A drone's boom is a 40 mm square aluminium tube with a 2.4 mm wall. Holes in its top wall weaken it just where it bends most. This part, inside the tube, restores the strength. Measure aft from the cable hole's centre, on the tube's centre line.

- The cable hole is 20 mm across, and a 19.8 mm connector neck passes through it.
- A second hole, 14.25 mm, lies 33 mm aft; a 14 mm post pin passes through it.
- A splice fills the tube up to 77 mm ahead of the cable hole.
- The tube is 35.2 mm wide inside, with 1.6 mm corner radii. The part is slid in from the front.
- The boom bends by up to 334 N m at the cable hole, many times in each flight.
- Yearly need: 60.

The cable hole takes 20 x 2.4 = 48 mm² from the top wall, so at least that much must come back beside it. A strip 31 mm wide and 6 mm thick leaves (31 - 20) x 6 = 66 mm² there. It lies deeper than the wall, so in bending 66 x 14.5² replaces about four fifths of the lost 48 x 18.8².

The width stays 2.1 mm clear of the tube's walls on each side, so the strip misses the corner radii and slides in with adhesive on it.

It reaches from 72 mm ahead of the cable hole to 88 mm behind, which stops 5 mm short of the splice. Over the last 25 mm at each end it narrows to 8 mm. Load then enters the bond gradually, where a square end would start to peel.

The outline is flat, so I mill it from 7075 plate with both holes in the same clamping. A laser would be quicker, but in this alloy it leaves a melted edge with fine cracks, which would grow as the boom bends in each flight. The cable hole is 20 mm, like the tube's; the post's hole is 14.5 mm, so that the tube and not the strip locates the pin.

The model, in FreeCAD:

```python
"""Boom doubler. Bonded under the boom's top wall, it makes good what the holes for the cables and the front post take from it.

y runs aft, and the cable hole's centre lies at y = 112.
"""

import FreeCAD as App
import Part
from FreeCAD import Vector

WAY_Y = 112
POSTS_Y = (145, 325)
POST_PIN = 14
BOOM_WAY, BOOM_DOUBLER = 20, (31, 40, 200, 6)  # the cables' way in, and the strip under it: width, from, to, thickness
SIDES = (1, -1)

wide, start, end, thick = BOOM_DOUBLER


def hole(u, v, d):
    return Part.makeCylinder(d / 2, thick + 2, Vector(u, v, -thick / 2 - 1))


corners = [Vector(s * x, y, -thick / 2) for s in SIDES for x, y in ((4, start), (wide / 2, start + 25), (wide / 2, end - 25), (4, end))[::s]]
strip = Part.Face(Part.makePolygon(corners + corners[:1])).extrude(Vector(0, 0, thick))

# the upright edges are the ones centred at mid-thickness
strip = strip.makeFillet(3, [e for e in strip.Edges if abs(e.CenterOfMass.z) < 0.01])
strip = strip.cut([hole(0, WAY_Y, BOOM_WAY), hole(0, POSTS_Y[0], POST_PIN + 0.5)])

result = strip
Part.show(result)
```
